A welding positioner's turntable needs a flat top plate for fixtures and clamps. The datum is the table's vertical axis.

- Fixtures are System 16: 16 mm bores at 50 mm pitch, one on the axis. The face is to be at least 550 mm across.
- Side strips, 10 mm thick, are welded underneath, flush with the plate's edge. They carry cross bores too.
- Ribs 8 mm wide run underneath in both directions, centred 125 mm from the axis.
- Twelve M8 cap screws, with 13 mm heads, must drop through the plate to a foot ring below, at 145 to 160 mm from the axis.
- Load: 500 kg, possibly all on the middle field between the ribs.
- At the plate's height, the nearest part of the machine that does not turn with it is 708 mm from the axis.
- Spatter and hammering. The finished face must be flat and conduct welding current.
- 60 a year.

The grid sets the size. Thirteen rows reach 300 mm from the axis; 25 mm more to the edge leaves 7 mm between the outer bores and the side strips. That makes an octagon 650 mm across flats with 129 bores. Bores that would cut into the slanting edges are left out. The ribs at 125 mm lie midway between two rows.

Twelve of the bores fall 150 and 158 mm from the axis, so the M8 heads pass through them and the face needs no extra holes.

The plate is 12.7 mm S355, laser cut. Welding pulls it out of flat, so the bores are reamed and the face ground afterwards, down to 12.3 mm. It stays bare to pass current. With 4,905 N at the middle of the 242 mm field, taken as a strip supported on two ribs and less its bores, the stress is about 77 MPa.

Each bore opens to 18 mm at the top to lead pins in.

The model, in CadQuery:

```python
"""Table top."""

import math

import cadquery as cq

T13 = 12.7
FACING = 0.4  # ground off the top face after welding
TABLE_AF = 650
TABLE_T = T13 - FACING
BORE_D = 16
BORE_PITCH = 50
BORE_MOUTH = 18
TABLE_BORES = [(i * BORE_PITCH, k * BORE_PITCH) for i in range(-6, 7) for k in range(-6, 7) if abs(i) + abs(k) <= 8]

# Regular octagon: a square with its corners cut off
top = (
    cq.Workplane("XY")
    .box(TABLE_AF, TABLE_AF, TABLE_T, centered=(True, True, False))
    .edges("|Z")
    .chamfer(TABLE_AF / (2 + math.sqrt(2)))
)

# Bores with a 90 degree lead-in
top = (
    top.faces(">Z")
    .workplane(origin=(0, 0, TABLE_T))
    .pushPoints(TABLE_BORES)
    .cskHole(BORE_D, BORE_MOUTH, 90)
)

result = top
```
